- Closes the front of a display module and presses its dust seal on the glass. Datum: the module's centre on the bezel's inner face, z rearward, in mm.
- Bezel window: 599 x 338; this part mustn't show in it. Ribs in the bezel leave 624.7 x 364.7 outside.
- Glass: front face at z = 1.1. The seal is 1 mm foam, squeezed to 0.7 and stuck to this part, in strips 3 wide that start 301.5 from the centre at the sides and 171 at top and bottom.
- Plastic frame round the glass: 622.4 x 362.4. Ten barbs on it, 10 wide and 0.8 proud, slope toward the front and end in a square face at z = 8.6. They sit at x = -192, 0 and 192 above and below, and at y = ±90 on each side.
- Six flat films, 40 wide, at x = ±48, ±144 and ±240, fold round the top edge of the frame. They leave the glass at z = 2, run rearward inside this part, up to 180.95 from the centre, and turn inward at z = 12.
- It is pushed on from the front without tools. 100,000 a year.

Foam at 0.7 mm under a glass face at 1.1 leaves 0.4 mm for the sheet, so the rim is galvanised steel of that thickness, DX51D. Steel this thin still holds the seal down, because four flanges stiffen its edges.

Outside it measures 623.5 x 363.5 mm. That gives 0.15 mm of play a side on the frame and 0.6 mm to the bezel's ribs. The opening, 602 x 341 mm, hides 1.5 mm behind the bezel's edge and leaves a full seat for the foam.

The flanges are 10.6 mm deep and end 1.4 mm before the films turn inward. The top flange covers the films with 0.4 mm between, and its windows lie beside them. Each barb gets a window 11 x 2.5 mm, whose rear edge catches 0.05 mm behind the barb's square face. Nearly 2 mm of steel remains behind it. The corners are left open, so each flange can bow outward over the barbs as the rim is pushed on.

A progressive die drops out the middle first and bends the flanges last.

The model, in FreeCAD:

```python
"""Rim."""

import FreeCAD as App
import Part
from FreeCAD import Vector

WALL = 2.4
RIM_W, RIM_H, RIM_T, RIM_DEPTH, RIM_WINDOW = 623.5, 363.5, 0.4, 10.6, (602, 341, 1)
GASKET_T = 1
GASKET_SQUEEZE = 0.3
CELL_T = 1.5
TAPE_T = 0.5  # foam tape between glass and frame, in line with the gasket
FRAME_T = 1.5
FRAME_SKIRT = 4
RIM_SNAPS = ((-192, 0, 192), (-90, 90))
CATCH_L = 11
CORNER_GAP = 3  # flanges end so far short of each other's bends
CELL_Z = WALL + RIM_T + GASKET_T - GASKET_SQUEEZE
TAPE_Z = CELL_Z + CELL_T
LEDGE_Z = TAPE_Z + TAPE_T
TRAY_EDGE_Z = LEDGE_Z + FRAME_T
SKIRT_Z = TRAY_EDGE_Z + FRAME_SKIRT


def block(l, w, h, x=0, y=0, z=0):
    """A box centred on x, y and standing on z."""
    return Part.makeBox(l, w, h, Vector(x - l / 2, y - w / 2, z))


def edges_along(shape, axis):
    return [e for e in shape.Edges if abs(e.tangentAt(e.FirstParameter).dot(axis)) > 0.999]


def round_bottom(shape, r):
    """Round the two bottom edges that run along Y."""
    middle = shape.CenterOfMass.z
    edges = [e for e in edges_along(shape, Vector(0, 1, 0)) if e.CenterOfMass.z < middle]
    return shape.makeFillet(r, edges)


def trough(w, h, t, length):
    """A U of sheet, w x h outside, bent to an inside radius of t."""
    inside = round_bottom(block(w - 2 * t, length, h - t, z=t), t)
    return round_bottom(block(w, length, h), 2 * t).cut(inside)


def flange_length(w, t):
    return w - 4 * t - 2 * CORNER_GAP


def pan(w, h, depth, t):
    """A floor with four flanges and open corners."""
    sides = trough(h, depth, t, flange_length(w, t)).rotated(Vector(0, 0, 0), Vector(0, 0, 1), 90)
    return trough(w, depth, t, flange_length(h, t)).fuse(sides).removeSplitter()


RIM_CATCH = (SKIRT_Z - WALL - 2.45, SKIRT_Z - WALL + 0.05)

window_l, window_w, window_r = RIM_WINDOW
window = block(window_l, window_w, RIM_T)
window = window.makeFillet(window_r, edges_along(window, Vector(0, 0, 1)))

xs, ys = RIM_SNAPS
catch_h = RIM_CATCH[1] - RIM_CATCH[0]
catches = [
    block(CATCH_L, 2, catch_h, x, s * RIM_H / 2, RIM_CATCH[0]) for s in (1, -1) for x in xs
] + [
    block(2, CATCH_L, catch_h, s * RIM_W / 2, y, RIM_CATCH[0]) for s in (1, -1) for y in ys
]

rim = pan(RIM_W, RIM_H, RIM_DEPTH, RIM_T).cut([window] + catches).removeSplitter()

result = rim
Part.show(result)
```
